This is the write-on marker of a relay socket. It sits in a tray on the locking lever, goes in from the front, and must come out again with a fingernail.

Datum: the tray's floor is z 0, x points to the front. The back wall is at x −1.4 and the front edge at x 3. The side grooves end at y ±9.05. Lips 0.6 mm wide cover them, 0.8 mm above the floor. At the back the floor has an opening, y ±2.3, that ends at x −0.25. The bar under the tray is 0.7 mm thick, and its front is free.

The marking line should be at least 15 mm long. There's no load beyond handling and vibration. 300,000 a year.

A flat plate, 17.8 x 4.35 x 0.7 mm, fills the tray with 0.15 mm of play at each end and 0.1 mm under the lips. Between the lips 16.9 mm stays visible for marking.

A barb 0.35 mm deep sits under the rear edge. Its ramp leads it over the tray's floor, and its square face drops behind the edge of the opening with 0.1 mm to spare. To get there the plate bows upward between its lips. Over 16.9 mm that strains it by 6 x 0.7 x 0.35 / 16.9² = 0.5 %, which PA6 takes easily.

At the front a tab 4.3 mm wide hangs 0.5 mm down over the bar, for a fingernail. Everything faces up or down, so a simple two-part injection mould makes it.

The part in build123d (millimetres):

```python
"""Tag."""

from build123d import *

SEAT = 0.05  # play between pieces that lie on each other
PLAY = 0.15  # play a side where they slide
HUB_R = 2.9
BAR = (20.5, 22.5)
BAR_FRONT = 3
NECK_T = 1.5
TRAY_Z = 21.2
TRAY_BACK = NECK_T - HUB_R
TAG_T, TAG_HALF, TAG_TAB, TAG_BARB = 0.7, 8.9, 4.6, (1, 0.35)


def box(x0, x1, y0, y1):
    """The corners of a rectangle."""
    return [(x0, y0), (x1, y0), (x1, y1), (x0, y1)]


back = TRAY_BACK + SEAT
with BuildPart() as tag:
    with BuildSketch():
        Polygon(*box(back, BAR_FRONT, -TAG_HALF, TAG_HALF), align=None)
    extrude(amount=TAG_T)
    # Nail tab in front, barb behind
    with BuildSketch(Plane.XZ):
        Polygon(*box(BAR_FRONT, BAR_FRONT + TAG_T, BAR[0] + 0.2 - TRAY_Z, TAG_T), align=None)
        Polygon((back, 0), (back + TAG_BARB[0], -TAG_BARB[1]), (back + TAG_BARB[0], 0), align=None)
    extrude(amount=TAG_TAB / 2 - PLAY, both=True)

result = tag.part
```
